- Needed: 360,000 a year, twelve in each relay.
- Each carries short firing pulses of about 3 A from a circuit board down to a power chip, or back from the copper beside it.
- Datum: the landing that the lower end is soldered to, and the axis of the board's hole above it.
- The board is 1.6 mm thick. Its underside is 5.17 mm above the landing on a chip and 5.57 mm above the landing on copper. One part must serve both.
- The hole is 1.6 mm. The board comes down over all twelve leads at once, and any lead may be 0.5 mm off.
- On the chip, the landing reaches 3 mm and 4 mm from the axis lengthwise. Crosswise it ends 1.2 mm away on one side, and a live strap begins 2.2 mm away on the other.
- It must stand by itself during reflow. Later it sees heat swings of 40 K, in soft gel.

The lead has to stand alone, find its hole and not pull on the chip. It is stamped from copper strip, 1.2 x 0.4 mm, and tinned; 0.48 mm² is ample for short pulses.

The foot is about 4 mm long, and the strip loops back so that the pin rises over the foot's middle. It therefore stands upright in the solder. The loop, 2.2 mm high, also lets the pin give when board and chip move apart. At 1.2 mm wide, the foot stays 1.6 mm from the live strap.

The pin ends 8.8 mm above the landing. It stands 2.0 mm out of the board over a chip and 1.6 mm over copper, so one length serves both. The last 1.2 mm tapers to 0.4 mm, and such a tip enters a 1.6 mm hole from 0.5 mm off in any direction. The taper begins above the board, so the full width fills the joint.

The model, in build123d:

```python
"""Gate lead. The pin stands over the middle of its sole, on a loop that gives. Its point finds the board's hole.
Heights count from the middle of the foot's thickness, 0.2 above the landing."""

from build123d import *

LEAD_W = 1.2
LEAD_T = 0.4
LEAD_FOOT = 4
LEAD_LOOP = 1.8
LEAD_H = 8.6
LEAD_TIP_W, LEAD_TIP_L = 0.4, 1.2
LEAD_PATH = [(-LEAD_FOOT / 2, 0), (LEAD_FOOT / 2, 0), (LEAD_FOOT / 2, LEAD_LOOP), (0, LEAD_LOOP), (0, LEAD_H)]


def symmetric(*rows):
    """Corners of an outline that is symmetric about x = 0, from rising rows of (width, height)."""
    return [(w / 2, h) for w, h in rows] + [(-w / 2, h) for w, h in reversed(rows)]


def bent_strip(path, t, w):
    """A strip, w wide along x, bent along path with an inside radius of one thickness."""
    with BuildPart() as strip:
        with BuildLine(Plane.YZ) as middle:
            FilletPolyline(*path, radius=1.5 * t)
        start, second = (Vector(0, *point) for point in path[:2])
        with BuildSketch(Plane(start, x_dir=(1, 0, 0), z_dir=second - start)):
            Rectangle(w, t)
        sweep(path=middle.wire())
    return strip.part


with BuildPart() as lead:
    add(bent_strip(LEAD_PATH, LEAD_T, LEAD_W))
    with BuildSketch(Plane.XZ):
        Polygon(*symmetric((LEAD_W, -LEAD_T), (LEAD_W, LEAD_H - LEAD_TIP_L), (LEAD_TIP_W, LEAD_H)), align=None)
    extrude(amount=LEAD_FOOT, both=True, mode=Mode.INTERSECT)

result = lead.part
```
